This box, on top of a servo motor, turns the power leads from rising to facing the shaft and carries the power receptacle. 1,500 a year, in coolant splash.

Datum is the centre of the gasket's upper face, on which it sits; -x points to the shaft. The plate below is 68 square with four M4 threads on a 60 mm square, for cap screws with 7 mm heads. The gasket's window is 46 square; the leads, up to 3.6 thick, come up within it. The receptacle has a flange 50.8 square, four M3 screws on a 39.7 mm square reaching 6 behind its gasket, and a body 35.5 across; with its solder cups it reaches 14 behind the flange. Its plug must push on along x. Nothing may stand higher than 63. People will pull on the cable.

A hollow hood with a foot is a natural gravity die casting, here in A356. As cast, all sides lean for draft. Only the foot and the receptacle's face are milled, since gaskets seal on them.

The foot is 68 square and 7.5 thick. The hood is 52 wide, which leaves 0.5 beside the heads of the front screws, and 47.5 high. The receptacle's axis at 24 lies close to the middle of that height, and its flange then tops out at 49.4, well under 63.

The front wall is 10 thick where the others are 4. It takes the pull of the cable, and the M3 holes, drilled 8 deep, stay blind, so they can't leak. A 36 mm hole passes the receptacle's body. At the receptacle's height the cavity runs back 36 mm from that wall, which gives the stiff leads room to bend from the window to the solder cups.

The part in CadQuery (millimetres):

```python
"""Connector box."""

import math
import cadquery as cq

DRAFT = 1.5
TAP_DRILL = {2.5: 2.05, 3: 2.5, 4: 3.3, 6: 5, 8: 6.8}
CLEARANCE = {2.5: 2.9, 3: 3.4, 4: 4.5, 6: 6.6}
FOOT = 68
FOOT_R = 2
FOOT_T = 7.5
BOX_SCREW_SPAN = 60
BOX_M = 4
BOX_W, BOX_H, BOX_L, BOX_TOP_L, BOX_R = 52, 47.5, 53, 47.5, 2.5  # the cast hood stands clear between the front screws' heads
BOX_WALL, BOX_FRONT_WALL, POWER_HOLE, POWER_THREAD, POWER_DRILLED = 4, 10, 36, 7, 8
POWER_H = 24
POWER_SPAN = 39.7
POWER_M = 3


def square(span):
    return [(x * span / 2, y * span / 2) for x, y in ((1, 1), (-1, 1), (-1, -1), (1, -1))]


def bore(at, d, depth):
    """A flat-bottomed hole down from each current location."""
    return at.circle(d / 2).extrude(-depth)


def tapped(at, size, thread, drilled):
    return bore(at, size, thread).union(bore(at, TAP_DRILL[size], drilled))


def box_hood(front, wall=0, bottom=0):
    """The connector box's hood from x = front, or with a wall the room inside it."""
    slope = (BOX_L - BOX_TOP_L) / (BOX_H - FOOT_T)
    narrowing = math.tan(math.radians(DRAFT))
    sections = []
    for z in (bottom, BOX_H - wall):
        rear = -FOOT / 2 + BOX_L - (z - FOOT_T) * slope - wall
        start = front + z * narrowing
        section = cq.Workplane("XY", origin=((start + rear) / 2, 0, z)).rect(
            rear - start, BOX_W - 2 * wall - 2 * (z - FOOT_T) * narrowing
        )
        sections.append(section.val())
    return (
        cq.Workplane(obj=cq.Solid.makeLoft(sections, True))
        .edges()
        .filter(lambda e: e.Center().z > 1 and (wall or e.Center().x > front + 5))
        .fillet(BOX_R)
    )


BOX_FRONT = cq.Plane((-FOOT / 2, 0, POWER_H), (0, -1, 0), (-1, 0, 0))

hood, room = box_hood(-FOOT / 2 - 3), box_hood(-FOOT / 2 + BOX_FRONT_WALL, BOX_WALL)
box = (
    cq.Workplane("XY")
    .placeSketch(cq.Sketch().rect(FOOT, FOOT).vertices().fillet(FOOT_R))
    .extrude(FOOT_T, taper=DRAFT)
    .union(hood)
    .cut(room)
    .cut(cq.Workplane(BOX_FRONT).rect(2 * FOOT, 4 * BOX_H).extrude(FOOT))
)
screws = cq.Workplane("XY", origin=(0, 0, BOX_H)).pushPoints(square(BOX_SCREW_SPAN))
box = box.cut(bore(screws, CLEARANCE[BOX_M], BOX_H))
box = box.cut(bore(cq.Workplane(BOX_FRONT), POWER_HOLE, BOX_FRONT_WALL + 3))
power_screws = cq.Workplane(BOX_FRONT).pushPoints(square(POWER_SPAN))
box = box.cut(tapped(power_screws, POWER_M, POWER_THREAD, POWER_DRILLED))

result = box
```
